Four of these carry the camera head of a small quadcopter and keep the rotors' vibration out of the picture. Take the top of the motor plate as zero.
- Motor plate: 2.0 mm thick, with a 3.8 mm hole.
- Head's tray: 1.2 mm thick, with a 3.8 mm hole in line, underside 4.0 mm above the plate.
- Free room: 13 mm below the plate's top.

The head weighs about 50 g. At full thrust it presses down with about 2 N in all, and in a flip it pulls the other way. The rotors hover near 390 Hz, and no more than a tenth of that vibration may reach the head, so nothing stiff may join the two sheets. The head must come off for repair. Yearly number: 80,000.

A tenth at 390 Hz means a natural frequency below about 118 Hz. Silicone is soft and easy to mould with undercuts, so the damper can hold itself in both sheets without a screw to bridge it.

Between the sheets is a ball 6.2 mm across and 4 mm high, hollowed to 3.0 mm, which leaves a 1.6 mm wall that can bend. I estimate 1.2 N/mm sideways. Four of them under 50 g give √(4800/0.05)/2π, about 50 Hz, still to be tested.

A 3.8 mm neck fills each hole. Above the tray a coned flange, 5.2 mm across and 0.9 thick, keeps the head from lifting off. Below the plate a solid barb of the same width does the same job. Its cone leads into a tail 2.2 mm thick and 4 mm long, by which the fitter pulls it through. The tail ends 8.4 mm below the plate's top.

CAD program (build123d, mm):

```python
"""Damper. A hollow ball with a neck at each end: a coned flange above the tray, a solid barb and a tail under the plate; z = 0 is the plate's top."""

from build123d import *

PLATE_T = 2.0
DAMPER_NECK, DAMPER_BALL, DAMPER_FLANGE, DAMPER_HOLLOW, DAMPER_BORE, BALL_H, FLANGE_T = 3.8, 6.2, 5.2, 3.0, 2.0, 4.0, 0.9
BARB_L, PULL_D, PULL_L = 2.4, 2.2, 4.0  # a cone and a tail, to pull the damper through the plate
TRAY_T = 1.2

neck, flange, bore, pull = (d / 2 for d in (DAMPER_NECK, DAMPER_FLANGE, DAMPER_BORE, PULL_D))
top, barb = BALL_H + TRAY_T, -PLATE_T - BARB_L
with BuildPart() as damper:
    with BuildSketch(Plane.XZ):
        with BuildLine():
            Polyline((bore, 0), (0, 0), (0, barb - PULL_L), (pull, barb - PULL_L), (pull, barb), (flange, -PLATE_T - 0.4), (flange, -PLATE_T), (neck, -PLATE_T), (neck, 0), (flange - 0.3, 0))
            ThreePointArc((flange - 0.3, 0), (DAMPER_BALL / 2, BALL_H / 2), (flange - 0.3, BALL_H))
            Polyline((flange - 0.3, BALL_H), (neck, BALL_H), (neck, top), (flange, top), (flange, top + 0.25), (neck - 0.15, top + FLANGE_T), (bore, top + FLANGE_T), (bore, BALL_H))
            ThreePointArc((bore, BALL_H), (DAMPER_HOLLOW / 2, BALL_H / 2), (bore, 0))
        make_face()
    revolve(axis=Axis.Z)

result = damper.part
```
